- Front shell of the roof lamp bar on a toy car, with the visor below it. It is the car's highest point, so the 0.77 kg car lands on it when it rolls over.
- Datum, mm: x from the car's middle, y forward from mid-wheelbase, z up from the floor.
- Four lenses, 10.2 across with an 11.2 flange 0.8 thick, at x ±9.35 and ±28, z 158.7. They face forward and are glued in from behind.
- A rear shell closes it at y 32.5, with 2 x 6 screws through 2 mm ears at x ±18.7, z 153.
- Below is a cage shelf, z 143.6 to 145.2, with 2 x 6 screws from underneath at x ±28, y 34.2. At each end a 4 mm tube runs outward at y 31.5, z 146. The shelf reaches x ±35.3 and y 36.5. Six ribs stand on it inside the visor, up to z 148.5, at x ±18 to 19.4, ±23.8 to 25.2 and ±32.6 to 35.3.
- Two 0.7 mm leads come up through the shelf in the middle.
- 100,000 a year.

Everything enters this shell from behind or from below. It is moulded in ABS with the pull along the car, so lens seats and rear screw pilots need no slides. Only the two shelf screws cross the pull, and a pin from below cores each. Behind the pods the mould's rear half shapes the top of the visor's roof. Drafted for the front half like the rest of the visor, that strip would rise 0.06 mm toward the rear over 6 mm and scrape. So it falls 0.6° toward the rear, which leaves the roof 1.25 mm thick at its rear edge.

Each lens sits in a 13.4 mm pod with a 10.4 mm hole, which leaves a 1.5 mm wall. Its flange drops into a pocket 0.9 mm deep, round which the wall is down to 0.95 mm. A lens then cannot be pulled out forward, even if its glue fails.

Pods, crossbar and visor are one piece, so a roll-over load goes straight down to the shelf. The visor is a hollow box 74 mm wide with walls of about 1.5 mm, 2 mm in front, open below and behind to fit over the shelf. Its ends are notched round the tubes.

Shelf screws need depth: 6 mm less the 1.6 mm shelf leaves 4.4 mm of thread. Their pilots reach the visor's top, so the outer pods' feet stand over them and close them. A slot in the middle passes the leads.

The part in build123d (millimetres):

```python
"""Lamp bar front. Here x runs across the car, y up from the floor (the brief's z), and z rearward from the rear shell's joint (the brief's y 32.5)."""

import math
from build123d import *

DRAFT = 1.0
RIB_DRAFT = 0.6
SMALL_LENGTH = 6.0
SMALL_PILOT = 1.6
TUBE = 4.2
NODES = {"visor": (39.9, 31.5, 146), "roof front": (39, 24, 146.5), "roof rear": (38.3, -33.2, 146.5), "c top": (38.2, -42, 145.25),
         "cross": (38, -72, 141), "d top": (38.3, -82.6, 139), "tail top": (39, -112.6, 129), "tail mid": (38.8, -122, 108), "tail low": (38.8, -127, 96),
         "cowl": (47.1, 51.8, 114.2), "wing": (47.3, 65, 114.2), "wing end": (44, 83, 114.2), "sill": (47, 57.5, 89.5), "sill end": (43, 83, 90.5),
         "door front": (46.7, 46, 107), "door low": (46.1, 26, 90.6), "door rear": (44.8, -11.5, 110.5), "b knee": (44.3, -18.5, 119.8),
         "b foot": (44.4, -22.5, 111.8), "c knee": (41.6, -56.4, 125.5), "waist": (43.1, -64.5, 115.3), "waist mid": (40.6, -84, 114),
         "waist end": (39.5, -94.5, 116.3), "rail start": (44.3, -27, 88.8), "rail mid": (42, -66, 94.4), "rail end": (39.8, -100.5, 96)}
PODS_X, POD_Z, POD_D, LENS_D, LAMP_JOINT = (-28.0, -9.35, 9.35, 28.0), 158.7, 13.4, 10.2, 32.5
LAMP_POST_X = 18.7
LAMP_SCREW_Z = 153.0
LAMP_BAR_Z = (155.6, 161.4)
VISOR_X, VISOR_Y, VISOR_Z, VISOR_SCREW = 37.1, (26.5, 38.3), (144.6, 150.1), (28.0, 34.2)
TONGUE_Z = (143.6, 145.2)


def tan(degrees):
    return math.tan(math.radians(degrees))


def outline(corners):
    """A face in XY through corners (x, y) or (x, y, radius)."""
    face = Face(Wire.make_polygon([c[:2] for c in corners]))
    for c in corners:
        if len(c) > 2 and c[2] > 0:
            face = face.fillet_2d(c[2], [min(face.vertices(), key=lambda v: math.dist((v.X, v.Y), c[:2]))])
    return face if face.normal_at().Z > 0 else -face


def oblong(x0, x1, y0, y1, radius=0):
    return [(x0, y0, radius), (x1, y0, radius), (x1, y1, radius), (x0, y1, radius)]


def prism(corners, z0, z1, draft=DRAFT):
    """An outline at z0 that narrows by its draft toward z1."""
    face = Pos(0, 0, z0) * outline(corners)
    face = face if z1 > z0 else -face
    return Solid.extrude_taper(face, (0, 0, z1 - z0), draft) if draft else Solid.extrude(face, (0, 0, z1 - z0))


def rod(a, b, d, end_d=None):
    """A cylinder from a to b, or a cone that ends at end_d."""
    a, b = Vector(a), Vector(b)
    plane, length = Plane(a, z_dir=b - a), (b - a).length
    return Solid.make_cone(d / 2, end_d / 2, length, plane) if end_d else Solid.make_cylinder(d / 2, length, plane)


def post(x, y, z0, z1, d, draft=DRAFT):
    """A round boss or pocket that narrows by its draft from z0 toward z1."""
    return rod((x, y, z0), (x, y, z1), d, d - 2 * abs(z1 - z0) * tan(draft) if draft else None)


def visor_screw_holes(below=1.0):
    return [rod((s * VISOR_SCREW[0], VISOR_Z[0] - below, LAMP_JOINT - VISOR_SCREW[1]), (s * VISOR_SCREW[0], TONGUE_Z[0] + SMALL_LENGTH + 0.5, LAMP_JOINT - VISOR_SCREW[1]), SMALL_PILOT) for s in (1, -1)]


(low, top), rear, front = VISOR_Z, LAMP_JOINT - VISOR_Y[0], LAMP_JOINT - VISOR_Y[1]
bar = oblong(PODS_X[0], PODS_X[-1], *LAMP_BAR_Z)
with BuildPart() as shell:
    add(prism(oblong(-VISOR_X, VISOR_X, low, top, 0.8), rear, front, RIB_DRAFT))
    add(prism(oblong(1.5 - VISOR_X, VISOR_X - 1.5, low - 2, top - 1.4), rear, front + 1.5, RIB_DRAFT), mode=Mode.SUBTRACT)
    add(prism(oblong(1.8 - VISOR_X, VISOR_X - 1.8, low + 0.3, top - 1.5), front + 0.1, front - 0.5, 20))
    add(prism(oblong(-VISOR_X - 1, VISOR_X + 1, top - 0.15, top + 1), rear + 0.1, 0, RIB_DRAFT), mode=Mode.SUBTRACT)      # behind the pods the roof falls toward the rear, as the mould's rear half shapes it
    boss, (_, peg_y, peg_z) = LAMP_JOINT - VISOR_SCREW[1] + 2.3, NODES["visor"]
    for s in (1, -1):
        x = s * VISOR_SCREW[0]
        add([prism(oblong(x - 2.3, x + 2.3, TONGUE_Z[1] - 0.03, top - 1), front + 1, boss, 0.5),
             prism(oblong(x - 1.8, x + 1.8, top - 0.8, POD_Z - POD_D / 2 + 0.6), 0, -3.6)])      # screw boss, and the outer pod's foot over it
        add(prism(oblong(*sorted((s * (VISOR_X - 2), s * (VISOR_X + 1))), low - 1, peg_z + TUBE / 2 + 0.1), rear, LAMP_JOINT - peg_y - TUBE / 2 - 0.1), mode=Mode.SUBTRACT)      # round the shelf's end
    add([prism(bar, 0, -2.4), *(post(x, POD_Z, 0, -3.8, POD_D, 2) for x in PODS_X)])
    add([prism(oblong(s * LAMP_POST_X - 2.6, s * LAMP_POST_X + 2.6, top - 0.8, LAMP_BAR_Z[0] + 0.5), 0, -5.4) for s in (1, -1)])
    add(prism(oblong(-31, 31, top - 0.5, top + 0.5), 0, -3.4))
    for x in PODS_X:
        add([post(x, POD_Z, 0, -4, LENS_D + 0.2, 0), post(x, POD_Z, 0, -0.9, LENS_D + 1.3, 0)], mode=Mode.SUBTRACT)
    add([post(s * LAMP_POST_X, LAMP_SCREW_Z, 0, -4.5, SMALL_PILOT, 0) for s in (1, -1)], mode=Mode.SUBTRACT)
    add([*visor_screw_holes(), prism(oblong(-1.8, 1.8, top - 2, top + 1), rear + 0.1, 0.2)], mode=Mode.SUBTRACT)

result = shell.part
```
